A robot arm's last joint needs the face that grippers bolt to. 200 a year, indoors, grippers changed often.

Datum: tool face z = 0 on the joint's axis, z up into the wrist.
- Face to ISO 9409-1-50-4-M6: 63 across, 31.5 H7 recess, four M6 on a 50 circle at 45 degrees, 6 mm pin hole at x = 25.
- The joint ends in a 71.9 mm spigot from z = 12 to 24, and its housing starts at z = 25. The spigot has 16 radial M4 threads at z = 17, on a 22.5 degree pitch; those next to x move 3 degrees toward it.
- An air coupling (M12 x 1, axis x = 4.5) and a signal socket (M8 x 1, x = -7.5) screw in from inside. The gripper reaches both through the recess.

Load: 46 kg hanging, 217 N m peak torque about the axis, and at the same time 217 N m peak moment across it, from the wrist joint before.

Almost every surface is round and must run true with the joint, so this is a turned part. A second set-up on the mill, centred on the turned socket, makes pilot, threads and pin hole together, which keeps the gripper true with the joint. 6061-T6 keeps the end of the arm light.

A 72 mm socket, 12 mm deep, takes the spigot. Sixteen countersunk M4 screws go in radially through a 6 mm wall, so the outside is 84 mm. Each carries 217 / (16 x 0.036) = 377 N at peak torque. The peak moment tips the flange about the spigot's edge, which adds 217 / (0.75 x 16 x 0.036) = 502 N along the axis at the farthest screw. At right angles the two make 628 N. A 10.9 screw that clamps with 4.1 kN holds 0.21 x 4100 = 861 N by friction. The two shifted screws allow one position only.

Between recess and socket stays a floor 6 mm thick. It carries both threaded connectors, with 2 mm of metal between their threads. Under the M6 screws the metal is 12 mm. Threads in bare 6061 would wear out when grippers are changed often, so the four holes are drilled 6.3 mm and tapped 7.3 x 1 for steel wire inserts, M6 and 9 mm long. Set 0.5 mm under the face, the inserts end 2.5 mm short of the socket and hold each screw over one and a half diameters. Their tangs are broken off, so that a longer screw can pass.

The 63 mm face stands 3 mm proud, then the body steps out to 76 and widens in a cone to 84. At the top it ends 1 mm short of the housing.

CAD program (FreeCAD, mm):

```python
"""Tool flange. Here z = 0 is the front of the joint's housing, so the tool face lies at z = -25."""

import math
import FreeCAD as App
import Part
from FreeCAD import Vector

LEAD = 0.5  # lead-in chamfer
SEAM_GAP = 1
CLOCKING = 3  # two screws of each seam stand so many degrees off their pitch, so that it fits one way only
SOCKET, SPIGOT = 72, 12
SEAM_SCREW, SEAM_COUNT = 4, 16
SEAM_AT = SPIGOT / 2 + 1  # from the socket's mouth
TOOL_D, TOOL_FACE, TOOL_LONG, TOOL_CIRCLE, TOOL_RECESS = 84, 63, 24, 50, 31.5
AIR_AT = 4.5
SOCKET_AT = -7.5
INSERT_TAP = 7.3  # the hole's own thread for an M6 steel wire insert, 9 long; it has the screw's pitch
UP = Vector(0, 0, 1)
CLEAR = {4: 4.5}
SUNK = 2.24  # a countersunk head's diameter over its thread's


def polar(r, angle, z=0):
    return Vector(r * math.cos(math.radians(angle)), r * math.sin(math.radians(angle)), z)


def circle(d, count, z=0, start=0):
    return [polar(d / 2, start + 360 * k / count, z) for k in range(count)]


def plain(d, at, way, depth):
    return Part.makeCylinder(d / 2, depth + 2, at - way, way)


def clear(m, at, way, depth, sunk):
    """A clearance hole; sunk: how far a countersunk head lies under the face."""
    d, sink = CLEAR[m], SUNK * m + 2 * sunk
    deep = (sink - d) / 2
    head = Part.makeCone(sink / 2 + 1, d / 2, deep + 1, at - way, way)
    shank = Part.makeCylinder(d / 2, depth + 1 - deep, at + way * deep, way)
    return head.fuse(shank)


def seam_angles():
    count = SEAM_COUNT
    return [360 * k / count + {1: -CLOCKING, count - 1: CLOCKING}.get(k, 0) for k in range(count)]


def seam_holes(z, d):
    """Through the socket's wall. Nothing is reamed in pairs, so any joint fits any link."""
    return [clear(SEAM_SCREW, polar(d / 2, a, z), polar(-1, a), (d - SOCKET) / 2, sunk=0.3) for a in seam_angles()]


TOOL_Z = -SEAM_GAP - TOOL_LONG
TOOL_FLOOR, TOOL_ROOF = -SEAM_GAP - SPIGOT, TOOL_Z + 6


def tool_flange_profile():
    """The half section as (radius, height), with its lead-in chamfers."""
    floor = TOOL_FLOOR
    return [(TOOL_RECESS / 2, TOOL_Z + LEAD), (TOOL_RECESS / 2 + LEAD, TOOL_Z),
            (TOOL_FACE / 2 - LEAD, TOOL_Z), (TOOL_FACE / 2, TOOL_Z + LEAD),
            (TOOL_FACE / 2, TOOL_Z + 3), (TOOL_D / 2 - 4, TOOL_Z + 3), (TOOL_D / 2, floor - 1),
            (TOOL_D / 2, -SEAM_GAP - LEAD), (TOOL_D / 2 - LEAD, -SEAM_GAP),
            (SOCKET / 2 + LEAD, -SEAM_GAP), (SOCKET / 2, -SEAM_GAP - LEAD),
            (SOCKET / 2, floor), (0, floor), (0, TOOL_ROOF), (TOOL_RECESS / 2, TOOL_ROOF)]


# Threads stand at their major diameter.
TOOL_HOLES = ([plain(INSERT_TAP, p, UP, TOOL_LONG - SPIGOT) for p in circle(TOOL_CIRCLE, 4, TOOL_Z, 45)]
              + [plain(6, Vector(TOOL_CIRCLE / 2, 0, TOOL_Z), UP, TOOL_LONG - SPIGOT)]
              + [plain(m, Vector(x, 0, TOOL_ROOF), UP, TOOL_FLOOR - TOOL_ROOF) for m, x in ((12, AIR_AT), (8, SOCKET_AT))])
TOOL_SEAM = seam_holes(-SEAM_GAP - SEAM_AT, TOOL_D)
profile = [Vector(r, 0, z) for r, z in tool_flange_profile()]
holes = TOOL_HOLES + TOOL_SEAM

piece = Part.Face(Part.makePolygon(profile + profile[:1])).revolve(Vector(0, 0, 0), UP, 360)
result = piece.cut(holes).removeSplitter()
Part.show(result)
```
